A generator sits on the end of a small two-stroke's crankshaft, and this part holds its stator. Measure outward from the crankcase face. There the crankcase has a spigot, 19.96 mm in diameter and 3 mm long, and four M4 threads on a 44 mm circle. The stator has a 28 mm bore and its core must lie from 11 to 35 mm. Its windings start at 9 mm, outside a 30 mm radius. The part also holds a 12 × 21 × 5 mm ball bearing that steadies the 12 mm crank close to the magnet bell, whose spinning boss starts at 38 mm. The magnets run 0.3 mm from the stator at 10,000 rpm, with up to 4 N m of torque. It gets hot and oily. We need 60 a year.

The 0.3 mm gap decides how this is made. Stator seat and bearing seat must share one axis, so both are turned in one chucking, from 6061-T6 bar. A 20 mm register, 4 mm deep, centres the part on the crankcase.

A 58 mm flange, 6 mm thick, takes four countersunk M4 screws; each sees about 45 N from 4 N m. Its rim stays inside and below the windings. A 30 mm shoulder stops the stator core at 11 mm. The hub beyond is 27.94 mm, which leaves a thin film for adhesive. Over 24 mm of length the torque shears that film at only 0.14 MPa.

The bearing sits at the very end, from 30 to 35 mm, 3 mm from the bell's boss and so nearest to the magnets it steadies. Around it 3.5 mm of wall remains. Between the seats a 19 mm bore clears the crank.

The part in CadQuery (millimetres):

```python
"""Generator carrier."""

import cadquery as cq

CLEAR = {3: 3.4, 4: 4.5, 5: 5.5}  # ISO 273 medium clearance holes
LEAD_IN = 0.4
BASE_D, BASE_H, BASE_HUB, STATOR_SEAT = 58, 6, 28, 30
STATOR_Z = 11
GEN_STACK = 24
GEN_BEARING_D = 21
GEN_BEARING_W = 5


def countersink(d):
    """The seat of an ISO 10642 head."""
    return 2.24 * d


BASE_VENTS = [(22, 0), (0, 22), (-22, 0), (0, -22)]


def carrier_profile(top):
    """Flange, stator shoulder and hub, from the crankcase's face to top."""
    return [(BASE_D / 2 - LEAD_IN, 0), (BASE_D / 2, LEAD_IN), (BASE_D / 2, BASE_H), (STATOR_SEAT / 2, BASE_H), (STATOR_SEAT / 2, STATOR_Z),
            (BASE_HUB / 2 - 0.03, STATOR_Z), (BASE_HUB / 2 - 0.03, top - LEAD_IN), (BASE_HUB / 2 - 0.03 - LEAD_IN, top)]


CARRIER_TOP, CARRIER_BORE, CARRIER_REGISTER, CARRIER_LAND = STATOR_Z + GEN_STACK, 20, 4, 19
GEN_BEARING_Z = CARRIER_TOP - GEN_BEARING_W


def carrier_bores():
    """The seat of the 6801 bearing and the register for the crankcase, each from its mouth to the land between them."""
    seat, r, land = GEN_BEARING_D / 2, CARRIER_BORE / 2, CARRIER_LAND / 2
    return ([(seat + LEAD_IN, CARRIER_TOP), (seat, CARRIER_TOP - LEAD_IN), (seat, GEN_BEARING_Z), (land, GEN_BEARING_Z)],
            [(r + LEAD_IN, 0), (r, LEAD_IN), (r, CARRIER_REGISTER), (land, CARRIER_REGISTER)])


seat, register = carrier_bores()
carrier = (
    cq.Workplane("XZ")
    .polyline(carrier_profile(CARRIER_TOP) + seat + register[::-1])
    .close()
    .revolve(360, (0, 0, 0), (0, 1, 0))
    .copyWorkplane(cq.Workplane("XY", origin=(0, 0, BASE_H)))
    .pushPoints(BASE_VENTS)
    .cskHole(CLEAR[4], countersink(4), 90)
)

result = carrier
```
